- Holds a 1.7 kg battery down in a mobile robot, also when someone carries the robot upside down.
- Datum: the level of the mounting face, on the battery's middle line.
- Battery: 150 mm along the strap's run and 100 the other way; its top is 22 mm above the datum.
- A foam pad, 28 x 140 x 6 mm, goes between and must be pressed to 4 mm.
- M4 threads lie under the mounting face at 90 mm either side of the middle. Their position may stray by a few tenths.
- Free height above the datum: 40 mm. A cable is tied down on top.
- The battery is changed on site with one hand tool.
- 3,000 a year.

Turned over, the battery hangs on the strap with 17 N. In a strip 30 wide and 1.5 thick, over 156 mm, that bends with 17 x 156/8 = 332 N mm, or about 30 MPa. This leaves room for the foam's push and for knocks, so common galvanised sheet is enough.

One flat blank with four bends makes a hat shape and needs no tool of its own. The top's underside stands 26 mm above the feet: 22 for the battery and 4 for the pressed foam. The legs are 154.5 apart inside, 2 mm clear of the battery on each side.

The feet reach 98 mm from the middle. Their holes are 5.5 mm for M4 screws, which takes up the stray of threads and bends. Two screws free the battery. The flat top also gives the cable tie a place.

The part in CadQuery (millimetres):

```python
"""Battery strap."""

import cadquery as cq


def grid(xs, ys):
    return [(x, y) for x in xs for y in ys]


def both(half, middle=0):
    return middle + half, middle - half


CLEAR = {3: 3.4, 4: 4.5, 5: 5.5}  # ISO 273 clearance holes
BELLY_Z = 8
WALL = 3
FLOOR_Z = BELLY_Z + WALL
DECK_Z = 60
DECK_T = 3
DECK_TOP = DECK_Z + DECK_T
SHEET_T, SHEET_R = 1.5, 1.5
BATTERY = (100, 150, 68)
FOAM_T = 6
CRADLE_Z = FLOOR_Z + 1
SQUEEZE = 2  # of the one pad under the strap; the two under the battery give half as much
BATTERY_Z = CRADLE_Z + SHEET_T + FOAM_T - SQUEEZE / 2
BATTERY_TOP = BATTERY_Z + BATTERY[2]
STRAP_W = 30
STRAP_HALF = 78
STRAP_FOOT = 20
STRAP_Z, STRAP_FOOT_Z = BATTERY_TOP + FOAM_T - SQUEEZE, DECK_TOP + SHEET_T
STRAP_SCREW = STRAP_HALF + 12

rise = STRAP_Z - STRAP_FOOT_Z
inner, outer = STRAP_HALF - SHEET_T / 2, STRAP_HALF + SHEET_T / 2
end = STRAP_HALF + STRAP_FOOT
bend_top, bend_foot = inner - SHEET_R, outer + SHEET_R  # where the bends run out in x

strap = (
    cq.Workplane("XZ")
    .moveTo(0, rise)
    .lineTo(bend_top, rise)
    .tangentArcPoint((inner, rise - SHEET_R), relative=False)
    .lineTo(inner, SHEET_T + SHEET_R)
    .tangentArcPoint((bend_foot, 0), relative=False)
    .lineTo(end, 0)
    .lineTo(end, SHEET_T)
    .lineTo(bend_foot, SHEET_T)
    .tangentArcPoint((outer, SHEET_T + SHEET_R), relative=False)
    .lineTo(outer, rise - SHEET_R)
    .tangentArcPoint((bend_top, rise + SHEET_T), relative=False)
    .lineTo(0, rise + SHEET_T)
    .close()
    .extrude(STRAP_W / 2, both=True)
    .mirror("YZ", union=True)
)
strap = (
    strap.faces(">Z")
    .workplane(origin=(0, 0, 0))
    .pushPoints(grid(both(STRAP_SCREW), (0,)))
    .hole(CLEAR[5])
)

result = strap
```
